This part closes the tail of a robotic mower behind its sealed hull, takes knocks when the mower backs into things, and carries two charging plates. From the ground point under the rear axle's middle, the hull's back stands 90 mm behind and its sides 136 mm out, with corners of 30 mm radius, and it has bosses for 4.2 mm screws facing down at 131.5 mm height, 101 mm behind and 25 and 108 mm to each side; the shell's edge lies at 132 mm height, 125 mm behind, and the tyres' inner faces are 173 mm to each side. The plates, 70 x 30 mm, centre 45 mm to each side at 100 mm height, each on two M4 studs 40 mm apart, and their wires with 7.6 mm terminals go up to the lid; a driver must also reach two shell screws 106 mm behind and 55 mm to each side, the wheels can push with 110 N, the place is wet and sunny, and 30,000 a year are needed.

Knocks call for a tough plastic that gives and returns, so the guard is a 3 mm shell of injection-moulded PP. Plain PP turns brittle in the sun and near frost, so it must be a black impact copolymer with UV stabiliser. It wraps the tail from 46 to 131.5 mm height and is about 325 mm wide at its foot, which keeps it some 10 mm from each tyre.

A narrow deck at the top fits round the hull with about 1.4 mm of gap and lies under the four bosses, so screws go in from below. The same deck has two 14 mm holes for the driver and two of 9 mm that pass the wires with their terminals on.

Against the 110 N push, three upright ribs end 2 to 4 mm behind the hull's back. The skin flexes that far, then the hull takes the load instead of the screws.

The back leans out by 3.3 degrees toward the ground, which also lets it leave the mould. Only the four stud holes cross that direction, and one slide forms them.

CAD program (CadQuery, mm):

```python
"""Rear guard."""

import math
import cadquery as cq

WALL = 3
SIDES = (-1, 1)  # left, right
CLEAR = 4.5
REAR = (135, 158, 60)
REAR_LOW, REAR_SHOULDER, REAR_FRONT, REAR_FLARE = 46, 123, 50, 3.3
REAR_SCREWS, REAR_RIBS = [(101, s * y) for y in (25, 108) for s in SIDES], (-80, 0, 80)
CONTACT_Y = 45
CONTACT_Z = 100
STUD_PITCH = 40
CHARGE_HOLES = [(116, s * 38) for s in SIDES]
TUB = (90, 136, 30)
LUG_LOW = 131.5
TOWERS = [(106, s * 55) for s in SIDES]  # where the shell stands


def tan(degrees):
    return math.tan(math.radians(degrees))


def outline(front, z, inset):
    """The closed, symmetric plan at height z, drawn in by inset behind a straight front."""
    x, y, r = (size - inset for size in REAR)
    return (
        cq.Workplane("XY", origin=(0, 0, z))
        .moveTo(front, y)
        .lineTo(x - r, y)
        .tangentArcPoint((x, y - r), relative=False)
        .lineTo(x, r - y)
        .tangentArcPoint((x - r, -y), relative=False)
        .lineTo(front, -y)
        .close()
        .val()
    )


def stack(front, *levels):
    """A body through one plan at several levels (height, inset)."""
    return cq.Workplane(obj=cq.Solid.makeLoft([outline(front, z, inset) for z, inset in levels], True))


def rib(length, thick, root, tip, draft=0.6):
    """A wall along x that stands from root to tip, thick at its tip."""
    more = 2 * abs(tip - root) * tan(draft)
    return (
        cq.Workplane("XY", origin=(0, 0, tip))
        .rect(length, thick)
        .workplane(offset=root - tip)
        .rect(length + more, thick + more)
        .loft(ruled=True)
    )


def rear_body(wall=0):
    """The rear guard as a solid; with wall, the room inside."""
    low = REAR_LOW - wall, wall - (REAR_SHOULDER - REAR_LOW + wall) * tan(REAR_FLARE)
    if wall:
        return stack(REAR_FRONT - 1, low, (REAR_SHOULDER - 1.4, wall - 1.4 * tan(REAR_FLARE)), (LUG_LOW - wall, 12))
    return (
        stack(REAR_FRONT, low, (REAR_SHOULDER, 0), (LUG_LOW, 11))
        .edges()
        .filter(lambda e: abs(e.Center().z - REAR_SHOULDER) < 0.01 and e.Center().x > REAR_FRONT + 0.1)
        .fillet(3)
    )


room = rear_body(WALL)
for y in REAR_RIBS:  # they take a knock to the tub's back
    room = room.cut(rib(60, 1.1, LUG_LOW, REAR_LOW + 14).translate((TUB[0] + 32, y, 0)))

tub = (
    cq.Workplane("XY", origin=(REAR_FRONT - 1, 0, LUG_LOW - 5))
    .box(TUB[0] + 1 - (REAR_FRONT - 1), 2 * (TUB[1] + 1), 6, centered=(False, True, False))
    .edges("|Z and >X")
    .fillet(TUB[2] + 1)
)

# For the studs of the charging contacts.
stud_holes = (
    cq.Workplane("YZ", origin=(REAR[0] - 4, 0, CONTACT_Z))
    .pushPoints([(s * CONTACT_Y + u * STUD_PITCH / 2, 0) for s in SIDES for u in SIDES])
    .circle((CLEAR + 0.1) / 2)
    .extrude(20)
)

guard = (
    rear_body()
    .cut(room)
    .cut(tub)
    .cut(stud_holes)
    .faces(">Z")
    .workplane(origin=(0, 0, LUG_LOW))
    .pushPoints(REAR_SCREWS)
    .hole(CLEAR, 5)
    .pushPoints(TOWERS)  # the driver's way to the shell's screws
    .hole(14, 5)
    .pushPoints(CHARGE_HOLES)  # the contacts' wires pass with their terminals on
    .hole(9, 5)
)

result = guard
```
